- Base plate of a round indoor robot, 57 kg loaded. x is across, y forward, from the robot's axis; the top face lies 45 mm above the floor.
- Four castors swivel at (±56, ±157), each sweeping a 47.5 mm radius through the plate's level.
- Tyres 170 x 42 turn at x = ±190, axle 85 above the floor.
- Two 48 mm wide arms at x = ±136 dip 9 mm below the top face between y = -36 and 45.
- On top stand two castor bridges (M5 at x = ±30 and ±90, y = ±87), arm pivot blocks (M5 threads at x = ±136, y = 105 and 119; 3 mm pins at y = 112, 9 either side) and rubber buffers (M6 studs at ±136, 62).
- Skirts and rim fasten at (±178, ±103) and (0, ±202), inside the rim's wall, which leaves a radius of 217. The screw at (0, -202) threads into the plate (M4); at the other five, M4 or 3.9 mm screws pass through.
- A 12 mm drain passes at (-138, -138), an M8 x 1 sensor at (0, -186).
- 3,000 a year.

The plate has to tie the castors together round six moving wheels, so its openings come first. Castor wells of 50 mm radius clear the sweep by 2.5 mm and run out to the edge. Side wells start at x = 166, 3 mm inside the tyres. Windows from x = 108 let the arms dip through.

That leaves 216 mm of plate across the middle. With half the weight on each castor pair, the moment there is about 280 N x 157 mm = 44 N m. In 8 mm steel that is 44,000 / 2,304 = 19 MPa; in 3 mm it would be 136 MPa before any knock. Eight millimetres also takes the M5 and M6 threads directly, without nuts underneath, and puts weight low.

The disc is 428 mm across, laser-cut from S235. It stays flat, so there is no bending. Holes are drilled and tapped, then the plate is zinc plated.

The part in FreeCAD (millimetres):

```python
"""Chassis."""

import math
import FreeCAD as App
import Part
from FreeCAD import Vector

CHASSIS_Z, CHASSIS_R = 37, 214
SKIRT_SCREWS = [(-178, -103), (0, -202), (178, -103)]
SKIRT_STUDS = SKIRT_SCREWS[::2]
DOCK_SKIRT_SCREWS = [(-x, -y) for x, y in SKIRT_SCREWS]
CASTORS = [(x, y) for y in (157, -157) for x in (56, -56)]  # as far out as they can swivel inside the rim
CASTOR_WELL = 50
WHEEL_WELL = (166, 90)  # from x outward, half length
DOWEL_HOLE = 3.2
CLEAR = {3: 3.4, 4: 4.5, 5: 5.5, 6: 6.6}
THICK = 8
ARM_X = 136
ARM_W = 48
ARM_TAIL = -36
ARM_KNEE = 45
BLOCK_SCREWS, BLOCK_DOWELS = [(0, 105), (0, 119)], [(9, 112), (-9, 112)]
DROOP_BUFFER_Y = 62
DAMPER_SEAT = ARM_X - ARM_W / 2
BRIDGE_SCREWS = [(x, 87) for x in (90, 30, -30, -90)]
FLOOR_SENSOR_AT = (0, -186)
GUTTER_R = 195
DRAIN = (12, 10)
DRAIN_BEARING = -45


def polar(r, bearing):
    return (r * math.sin(math.radians(bearing)), -r * math.cos(math.radians(bearing)))


DRAIN_AT, DRAIN_HOLE = polar(GUTTER_R, DRAIN_BEARING), DRAIN[0] + 1


def holes(d, places, z=0, depth=1000):
    return [Part.makeCylinder(d / 2, depth, Vector(x, y, z)) for x, y in places]


def about(centre, places):
    return [(centre[0] + x, centre[1] + y) for x, y in places]


def both_ends(places):
    """These places, and the same half a turn on."""
    return [*places, *((-x, -y) for x, y in places)]


def both_flanks(places):
    """These places round the right arm's middle, and round the left's."""
    return about((ARM_X, 0), places) + about((-ARM_X, 0), places)


def rounded_well(x, y, length, width, r):
    """A cutter right through the plate, centred on x, y, with its upright edges rounded."""
    height = THICK + 2
    box = Part.makeBox(length, width, height, Vector(x - length / 2, y - width / 2, CHASSIS_Z - 1))
    upright = [e for e in box.Edges if abs(e.BoundBox.ZLength - height) < 0.01]
    return box.makeFillet(r, upright)


wells = []
for x, y in CASTORS:
    at = App.Placement(Vector(x, y, CHASSIS_Z - 1), App.Rotation(Vector(0, 0, 1), math.degrees(math.atan2(y, x))))
    for well in (Part.makeCylinder(CASTOR_WELL, THICK + 2), Part.makeBox(80, 70, THICK + 2, Vector(0, -35, 0))):
        wells.append(well.transformed(at.toMatrix()))
for x, y in both_ends([(WHEEL_WELL[0] + 50, 0)]):
    wells.append(rounded_well(x, y, 100, 2 * WHEEL_WELL[1], 6))
for s in (1, -1):  # the arms swing down through these
    wells.append(rounded_well(s * (DAMPER_SEAT + 46), (ARM_TAIL + ARM_KNEE) / 2, 100, ARM_KNEE - ARM_TAIL + 12, 6))

plate = Part.makeCylinder(CHASSIS_R, THICK, Vector(0, 0, CHASSIS_Z))
for well in wells:
    plate = plate.cut(well)
plate = plate.cut(holes(4, SKIRT_SCREWS[1:2]) + holes(8, [FLOOR_SENSOR_AT]) + holes(DRAIN_HOLE, [DRAIN_AT]))
plate = plate.cut(holes(CLEAR[4], SKIRT_STUDS + DOCK_SKIRT_SCREWS) + holes(5, both_ends(BRIDGE_SCREWS)) + holes(6, both_flanks([(0, DROOP_BUFFER_Y)])))
plate = plate.cut(holes(CLEAR[5], both_flanks(BLOCK_SCREWS)) + holes(DOWEL_HOLE, both_flanks(BLOCK_DOWELS)))

result = plate.removeSplitter()
Part.show(result)
```
